A pallet robot's welded frame needs a lengthwise wall between its lower and upper plates, which lie 120 mm apart; 400 are needed a year, and there is 1,170 mm of length. Measured from mid-length and up from the lower plate, it crosses two 5 mm cross walls, 40 high there, at −335 and +305, and rests on two cheeks at +460, 40 high, 55 apart and 85 over their outer faces. Between the cheeks sways a 50 mm thick beam whose top reaches 51, and at 0 a 60 mm square motor passes through, centred at 60 and moving 12 up and down. In hard braking the cheeks push up with 4 kN while a lift bearing holds the top down at +270; the rear half must keep wheel dirt out of an electronics bay.

The wall has to carry 4 kN over 190 mm and let four neighbours through. All of that is profile in one plane, so it is laser-cut from 5 mm S235, 1,120 × 120, and welded between the plates.

Slots 5.4 wide and 40.2 high drop over the two cross walls, so the frame locates itself before welding. At the front an 85.4 wide notch sits on the cheeks, and a 59 wide arch rises to 60 between them. That leaves the beam 4.5 mm each side and 9 above.

The motor's window is 116 × 98: 49 mm up and down from its centre, against 30 for the motor and 12 for its travel. Behind it the wall is closed against dirt. The front half has one more window, 130 × 56.

The weakest section in those 190 mm is over the front slot, where 80 mm remain: 4 kN × 155 mm = 620 N·m on 5,330 mm³ is 116 MPa, without counting the plates.

CAD program (build123d, mm):

```python
"""Web. Its rear half is closed, and keeps the castors' dirt out of the control bay. In front it rests on the beam cheeks, and arches over the castor beam."""

from build123d import *

BASE_Z = 37
BASE_T = 3
PLATE_Z = 160
WEB_T = 5
WEB_L = 1120
BULKHEAD_Y = 305
REAR_BULKHEAD_Y = -335
CROSS = 40
PLAIN_FLANGE_T = 3
CASTOR_Y = 460
SWAY_HUB_L = 48
SWAY_FLOAT = 0.5
CHEEK_T = 15
WEB_ARCH = 60
FLOOR = BASE_Z + BASE_T
CHEEK_GAP = SWAY_HUB_L + 2 * (PLAIN_FLANGE_T + SWAY_FLOAT)
CHEEK_SPAN = CHEEK_GAP + 2 * CHEEK_T
CUT = Mode.SUBTRACT


def window(spots, w, h, r):
    with Locations(*spots):
        RectangleRounded(w, h, r, mode=CUT)


high = PLATE_Z - FLOOR
with BuildPart() as part:
    with BuildSketch():
        Rectangle(WEB_L, high, align=(Align.CENTER, Align.MIN))
        window([(0, high / 2)], 116, 98, 12)
        window([(185, high / 2 + 12)], 130, 56, 20)
        window([(CASTOR_Y, 0)], CHEEK_GAP + 4, 2 * WEB_ARCH, 6)
        with Locations((CASTOR_Y, 0)):
            Rectangle(CHEEK_SPAN + 0.4, 2 * CROSS, mode=CUT)
        with Locations((REAR_BULKHEAD_Y, 0), (BULKHEAD_Y, 0)):
            Rectangle(WEB_T + 0.4, 2 * CROSS + 0.4, mode=CUT)
    extrude(amount=WEB_T)

result = part.part
```
